A 16 kg battery, 280 x 222 mm in plan, stands in a shallow tray in a pallet shuttle and must not hop when the wheels cross rail joints; allow 160 N upward. Its top is 3.1 mm below the two ledges that can hold it down. One ledge is the top edge of a plate from x = 100 to 109.5, with an M5 thread at 104.8. The other is the floor of a notch 32 mm wide in a plate from x = 414.3 to 427, with an M5 thread at 420.7. The battery's middle is at x = 262, foam pads 4.5 mm thick fill the gap 120 mm either side of it, and cables and a deck leave 18 mm above the ledges. One per shuttle makes 200 a year.

The battery has to be held down, yet come out after two screws. A flat strip does this, because both ledges are at one height and no fold is needed.

It is 30 wide, which leaves 1 on each side in the notch, and 3.04 thick. The upward 160 N reaches it through the two pads, each 38 from a screw, so the bending stress is 80 x 38/46 = 66 MPa. That is low for S235. The strip presses the foam from 4.5 to 3.1, so the battery is held without rattling.

It runs from x = 96 to 427, flush with the outer face of the far plate. Two 5.5 clearance holes and rounded corners complete it. It is laser-cut and powder coated. With button heads on top it uses about 6 of the 18 available.

CAD program (OpenSCAD, mm):

```openscad
// Battery strap.

$fn = 96;

SHEET = 3.04;
PLATE = 9.53;
HEAVY = 12.7;
CLEAR_5 = 5.5;  // ISO 273 clearance hole
CROSS_X = 100;
END_X = 427;
STRAP_W = 30;
eps = 0.01;

// A rectangle between its edges, with rounded corners.
module slab(x0, x1, y0, y1, radius) {
    translate([x0 + radius, y0 + radius])
        offset(r = radius)
            square([x1 - x0 - 2 * radius, y1 - y0 - 2 * radius]);
}

// Round holes through the sheet.
module bores(points, diameter) {
    for (p = points)
        translate([p[0], p[1], -eps])
            cylinder(d = diameter, h = SHEET + 2 * eps);
}

STRAP_SCREWS = [[CROSS_X + PLATE / 2, 0], [END_X - HEAVY / 2, 0]];

difference() {
    linear_extrude(height = SHEET)
        slab(CROSS_X - 4, END_X, -STRAP_W / 2, STRAP_W / 2, 3);
    bores(STRAP_SCREWS, CLEAR_5);
}
```
